- Holds two optical test ports and a red light source at the end of a plastic module case.
- Datum: the ports' common axis plane and the panel's front face; x from the module's middle.
- Test ports at x -38.5 and 13: M10 x 0.75 threads 8 mm long behind a 14 mm flange, each with a flat 4 mm from its axis, on the cover's side, to stop it turning. Thin nuts, 2 mm thick.
- Light source at x 36: M10 x 0.75, no flat.
- Case opening in front: 92 x 14.6 mm, centred on the axis plane.
- Three slots 1.8 mm wide, at x -44, 7 and 23, run out of the opening on the cover's side, to 10.5 mm from the axis plane. The caps' tethers, 1.8 mm thick, pass through them 9.6 mm from that plane, and the panel must keep them there.
- Case ribs can back the panel at x -45.6, -12, 25 and 45.6, on the cover's side, from 4 mm off the axis plane.
- Screw posts in the case base: x 24.5 each side, tops 12.6 mm from the axis plane, 9.4 mm behind the front face.
- 100 N may press straight on either test port.
- The front is seen and handled outdoors.
- 4,000 a year.

The worse port is the one at x 13, between ribs 37 mm apart. Its 100 N gives 811 N mm. With 2 mm of aluminium 5052 and 7.65 mm left beside the hole, that is 159 MPa, against about 190 at yield. A 1.5 mm sheet would reach 283 MPa. These two ribs touch only one edge, so a test must confirm this.

The plate is 95 x 17 mm, so it overlaps the case opening all round, save at the outer ends of the tether slots. Its edge shuts each slot up to the tether, which it clears by 0.2 mm. The holes are 10.3 mm. The two for the test ports are D-shaped, with a flat 4.2 mm from the axis that keys the port while its nut is tightened.

One edge is bent back into a foot 80 mm wide, with an inner radius of 2 mm, and two 2.4 mm holes take screws into the base. The foot also stiffens the plate.

Laser cutting needs no die at this volume. After bending, the panel is deburred and painted.

CAD program (CadQuery, mm):

```python
"""Port panel. z = 0 is the plate's back, and its front face is at z = 2; y = 0 is the ports' axis plane, with the cover toward +y."""

import cadquery as cq


def pair(x, z):
    return [(-x, z), (x, z)]


WALL = 2.2
SMALL_CLEAR_D = 2.4
MODULE_TOP = 252
PORTS, LOCATOR_X, PORT_Y = (-38.5, 13), 36, 52
PANEL_Z, PANEL = MODULE_TOP - WALL - 0.4, (95, 17, 2)
PANEL_FOOT, PANEL_SCREWS = (80, 13), pair(24.5, 240)  # its bent foot is screwed to the base
PORT_THREAD = 10
PORT_FLAT = 4
ACQ_Y = 39.4
UP = (True, True, False)


def panel_plate():
    plate = (
        cq.Workplane("XY")
        .box(*PANEL, centered=UP)
        .edges("|Z")
        .fillet(1.5)
        .faces(">Z")
        .workplane(origin=(0, 0, PANEL[2]))
        .pushPoints([(x, 0) for x in (*PORTS, LOCATOR_X)])
        .hole(PORT_THREAD + 0.3)
    )
    flats = (
        cq.Workplane("XY")
        .pushPoints([(x, PORT_FLAT + 1.2) for x in PORTS])
        .box(PORT_THREAD, 2, PANEL[2], centered=UP)
    )
    return plate.union(flats)


(w, length), t, y = PANEL_FOOT, PANEL[2], ACQ_Y - PORT_Y

foot = (
    cq.Workplane("YZ")
    .polyline([(-8, 0), (-8, t), (y, t), (y, t - length), (y + t, t - length), (y + t, 0)])
    .close()
    .extrude(w / 2, both=True)
    .edges(cq.selectors.NearestToPointSelector((0, y, t)))
    .fillet(2 * t)
    .edges(cq.selectors.NearestToPointSelector((0, y + t, 0)))
    .fillet(t)
)

screws = (
    cq.Workplane("XZ", origin=(0, y, 0))
    .pushPoints([(x, z - PANEL_Z + t) for x, z in PANEL_SCREWS])
    .circle(SMALL_CLEAR_D / 2)
    .extrude(-t)
)

result = panel_plate().union(foot).cut(screws)
```
